The fixed half of a spring-applied brake: it houses the coil, backs the springs and closes the brake to the outside. Datum: the face toward the armature.

- Armature: 154 mm across, 54 mm bore, pulled in over 0.4 mm against 1,650 N
- Coil: 82 to 112 mm across, 20 mm long, with 2 mm of potting round it
- Six springs, 11 mm across, 24 mm long with the armature released, on a 134 mm circle
- Three guide tubes on that circle, M10 x 1 with a plain 10 mm shank, each with an M6 screw from behind; they set the gap and must take up 3 mm of wear
- A toothed hub, 52 mm across, reaches 4.6 mm into the middle, and 7.6 mm once the wear is taken up
- Shaft seal 25 x 40 x 7 at the back
- Coil cable 5 mm thick, in a rubber bush for a 10 mm hole
- Rubber band over the rim
- Wet air; 2,000 a year

It is part of the magnetic circuit, so it is turned from solid S235 bar and zinc plated. The coil groove, 78 to 116 mm across and 25 mm deep, leaves an inner pole of 2,490 mm². The 9 mm floor under it gives π x 78 x 9 = 2,200 mm² for the same flux, so neither chokes the other by much.

Springs and tubes share the outer pole, where there is most steel. The pockets are 12 mm wide and 23.6 mm deep: the spring's 24 mm less the 0.4 mm gap. They leave 3 mm to the groove and 4 mm to the rim.

The tapped holes for the tubes start with a plain counterbore 4 mm deep, so the shanks can sink in as the wear is taken up.

At the back a 10 mm wall holds the seal, with a lead-in at its mouth. The coil's leads go out through a radial 10 mm hole at 30°, midway between two spring pockets.

The part in FreeCAD (millimetres):

```python
"""Magnet body. z = 0 is its back, where the seal sits; the face toward the armature, the brief's datum, is at z = 34."""

import math
import FreeCAD as App
import Part
from FreeCAD import Vector

BREAK = 0.5
LEAD_IN, LEAD_IN_ANGLE = 0.8, 30  # at the seal's bore
LEAD_IN_LENGTH = LEAD_IN / math.tan(math.radians(LEAD_IN_ANGLE))
BRAKE_SEAL = (25, 40, 7)
TIE_HOLE = 6.6
BRAKE_GAP = 0.4
MAGNET = 34
BRAKE = 154
BRAKE_BORE = 54
BRAKE_CIRCLE = 134
WEAR = 3
GROOVE_BORE = 78
GROOVE_OUTER = 116
GROOVE_DEPTH = 25
COIL_LENGTH = 20
COIL_COVER = 2
CABLE_HOLE = 10
CABLE_ANGLE = 30
COIL_START = MAGNET - GROOVE_DEPTH + COIL_COVER
SEAL_WALL = 10
SPRINGS = 6
SPRING_FITTED = 24
SPRING_POCKET = 12
TUBE = 10
TUBE_PLAY = 0.4
TUBE_SINK, TUBE_HOLE = WEAR + 1, 20  # depths from the armature's side: the counterbore, with room for the guide tube's plain shank as the wear is taken up, and the tapped hole


def polar(radius, angle):
    return radius * math.cos(math.radians(angle)), radius * math.sin(math.radians(angle))


def circle_of(diameter, count, start=0):
    return [polar(diameter / 2, start + 360 * k / count) for k in range(count)]


BRAKE_SCREWS = circle_of(BRAKE_CIRCLE, 3, 90)
POCKETS = circle_of(BRAKE_CIRCLE, SPRINGS)
CABLE_EXIT = Vector(*polar(GROOVE_OUTER / 2 - COIL_COVER - 0.5, CABLE_ANGLE), COIL_START + COIL_LENGTH / 2)


def ring(bore, outer, start, end):
    base = Vector(0, 0, start)
    return Part.makeCylinder(outer / 2, end - start, base).cut(Part.makeCylinder(bore / 2, end - start, base))


def hole(x, y, diameter, depth):
    """A hole down from the top face."""
    return Part.makeCylinder(diameter / 2, depth, Vector(x, y, MAGNET - depth))


def cable_hole(diameter):
    """The way of the coil's leads, from the coil out through the magnet body."""
    return Part.makeCylinder(diameter / 2, BRAKE / 4, CABLE_EXIT, Vector(*polar(1, CABLE_ANGLE), 0))


body = Part.makeCylinder(BRAKE / 2, MAGNET)
body = body.makeChamfer(2 * BREAK, [e for e in body.Edges if e.BoundBox.ZMax < 0.01])
body = body.cut(Part.makeCylinder(BRAKE_SEAL[1] / 2, MAGNET))
body = body.cut(Part.makeCylinder(BRAKE_BORE / 2, MAGNET - SEAL_WALL, Vector(0, 0, SEAL_WALL)))
body = body.cut(Part.makeCone(BRAKE_SEAL[1] / 2 + LEAD_IN, BRAKE_SEAL[1] / 2, LEAD_IN_LENGTH))
body = body.cut(ring(GROOVE_BORE, GROOVE_OUTER, MAGNET - GROOVE_DEPTH, MAGNET))
for x, y in POCKETS:
    body = body.cut(hole(x, y, SPRING_POCKET, SPRING_FITTED - BRAKE_GAP))
for x, y in BRAKE_SCREWS:
    body = body.cut(hole(x, y, TUBE + TUBE_PLAY, TUBE_SINK))
    body = body.cut(hole(x, y, TUBE, TUBE_HOLE))
    body = body.cut(hole(x, y, TIE_HOLE, MAGNET))
body = body.cut(cable_hole(CABLE_HOLE))

result = body.removeSplitter()
Part.show(result)
```
